This is the straight inner part of a spraying drone's arm, between body and fold joint. All distances run along the arm from the machine's centre.

- The body clamps it in a 29.94 mm bore, from a shoulder at 53 mm to 108 mm on the front arms and 120 mm on the rear ones. One upright M4 bolt crosses it at 69 mm.
- The fold joint's socket runs from 267 mm to a floor at 312 mm, with a 30.25 mm bore that widens slightly toward its mouth. Upright M3 bolts cross it at 276 and 290 mm, and an antenna lead enters at 304 mm, from above or below.
- A 9.8 mm bundle of leads and two cables of 2.6 and 1.1 mm run inside.
- The rotor lifts with up to 150 N at 710 mm.
- It works outdoors in spray mist.
- 8,000 are needed a year.

Both seats ask for a 30 mm tube, and shoulder and floor leave 259 mm of length. I take drawn 6061-T6, sawn, drilled in a jig and anodised against the spray.

The wall follows from the bolt holes, which lie in the most strained fibres because the bolts stand upright. At 276 mm the moment is 150 N x 434 mm = 65 N m. A 1.5 mm wall has a section modulus of 912 mm³, so 71 MPa, or about 214 MPa at the edge of a hole that triples it. That stays under a yield of 240 MPa. A 1 mm wall would reach 306 MPa. The plain tube at the body's front edge sees 99 MPa.

The root hole is 4.1 mm, close on its M4 bolt; the M3 holes are 3.4 mm and the lead's hole 4.5 mm. A 0.6 mm chamfer on each end leads the tube into its seats. The upright bolts split the 27 mm bore in two. Beside the M4 bolt 13.5 - 2 = 11.5 mm is left, so the 9.8 mm bundle passes on one side with 1.7 mm to spare, and the two cables pass on the other.

The model, in CadQuery:

```python
"""Inner tube, along +X with Z up. x = 0 is its root end, 53 mm from the machine's centre."""

import cadquery as cq

CLEAR = {3: 3.4, 4: 4.5}  # clearance holes for M3 and M4
LEAD_IN = 0.6  # the chamfer on the arm tubes' ends and in the mouth of each seat
HINGE_R = 315
TUBE_D, TUBE_WALL = 30, 1.5
ROOT_R = 53
ROOT_BOLT_R = 69
ROOT_HOLE = 4.1
INNER_STOP = 3
HINGE_BOLTS = (-39, -25)
AERIAL_X = -11

INNER_LENGTH = HINGE_R - INNER_STOP - ROOT_R
AERIAL_HOLE = CLEAR[4]


def cross_holes(places, d):
    """Holes through both walls of a tube along X: (x, diameter) each."""
    bores = cq.Workplane("XY")
    for x, size in places:
        bores = bores.union(cq.Workplane("XY").center(x, 0).circle(size / 2).extrude(d / 2 + 1, both=True))
    return bores


INNER_TUBE_HOLES = cross_holes([(ROOT_BOLT_R - ROOT_R, ROOT_HOLE), (HINGE_R + AERIAL_X - ROOT_R, AERIAL_HOLE), *[(HINGE_R + x - ROOT_R, CLEAR[3]) for x in HINGE_BOLTS]], TUBE_D)

result = (
    cq.Workplane("YZ")
    .circle(TUBE_D / 2)
    .extrude(INNER_LENGTH)
    .edges("%CIRCLE")
    .chamfer(LEAD_IN)
    .faces(">X")
    .workplane()
    .hole(TUBE_D - 2 * TUBE_WALL)
    .cut(INNER_TUBE_HOLES)
)
```
